A drone carries its camera on two 10 mm rails below the hull, and each rail hangs at two points. Design the piece for one such point. Origin: the hull plate's underside, straight above the rail; X runs along the rail, outwards. The rail's axis is 18 mm down. It sits in a rubber grommet at X = 0, made for a 14 mm hole in a 2 mm wall, with lips 18 mm across. Just outboard of the grommet a collar, 20 mm across and 6 mm wide, is clamped on the rail. The plate has two M3 holes at X = 9.5, 12 mm apart across the rail. Keep everything within 40 mm below the plate, for the camera's sake. The camera weighs 0.7 kg; a hard landing makes that 80 N at each point. 2,400 a year, outdoors.

The grommet wants a 2 mm wall across the rail, and the plate's holes want a face under the hull. A simple angle gives both: laser-cut from 2 mm 5052-H32, which bends without cracking, with one bend, then anodised.

The web is 22 mm wide and ends 29 mm below the plate. Round the 14 mm eye that leaves 4 mm on each side and below, so the grommet's lips lie fully on metal. Across the eye 80 N is only 5 MPa.

The foot works harder. The load hangs 9.5 mm from the screws, which makes 80 x 9.5 = 760 N mm at their line. The two holes leave 15.2 x 2 mm there, so that is 75 MPa, well below the alloy's yield.

The foot points outwards, over the collar, and reaches 15 mm. The inner bend radius is 2 mm, equal to the thickness. The web's lower corners are rounded at 10 mm, which follows the eye and leaves no corner to catch gimbal leads.

The model, in OpenSCAD:

```openscad
// Rail hanger. An angle: its foot lies under the plate along +X, its web hangs down with the grommet's eye.

$fn = 96;

M3_CLEAR = 3.4;
RAIL_DROP = 18;
HANGER_W = 22;
HANGER_T = 2;
HANGER_FOOT = 15;
HANGER_EYE_D = 14;
HANGER_BOLTS = [9.5, 12];
HANGER_EYE_R = 10;
HANGER_TOE_R = 2;

t = HANGER_T;
bottom = -RAIL_DROP - HANGER_W / 2;
eps = 0.01;

function arc(c, r, a0, a1, n = 24) =
    [for (i = [0:n]) let (a = a0 + (a1 - a0) * i / n) c + r * [cos(a), sin(a)]];

// The angle's section, x along the foot and y up
module side() {
    bend = [3 * t / 2, -2 * t];
    polygon(concat(
        arc(bend, 2 * t, 90, 180),
        [[-t / 2, bottom], [t / 2, bottom]],
        arc(bend, t, 180, 90),
        [[HANGER_FOOT, -t], [HANGER_FOOT, 0]]
    ));
}

// The web seen along X, round at its lower corners
module web_outline() {
    hull() {
        for (s = [1, -1])
            translate([s * (HANGER_W / 2 - HANGER_EYE_R), bottom + HANGER_EYE_R])
                circle(HANGER_EYE_R);
        translate([-HANGER_W / 2, -t])
            square([HANGER_W, t + eps]);
    }
}

// The foot seen from above, round at its toe
module foot_outline() {
    hull() {
        for (s = [1, -1])
            translate([HANGER_FOOT - HANGER_TOE_R, s * (HANGER_W / 2 - HANGER_TOE_R)])
                circle(HANGER_TOE_R);
        translate([-t, -HANGER_W / 2])
            square([t, HANGER_W]);
    }
}

module hanger() {
    difference() {
        intersection() {
            rotate([90, 0, 0])
                linear_extrude(HANGER_W + 2, center = true)
                    side();
            translate([-t, 0, 0])
                rotate([90, 0, 90])
                    linear_extrude(HANGER_FOOT + 2 * t)
                        web_outline();
            translate([0, 0, bottom - 1])
                linear_extrude(-bottom + 2)
                    foot_outline();
        }
        for (s = [1, -1])
            translate([HANGER_BOLTS[0], s * HANGER_BOLTS[1] / 2, -t - eps])
                cylinder(d = M3_CLEAR, h = t + 2 * eps);
        translate([0, 0, -RAIL_DROP])
            rotate([90, 0, 90])
                cylinder(d = HANGER_EYE_D, h = 2 * t, center = true);
    }
}

hanger();
```
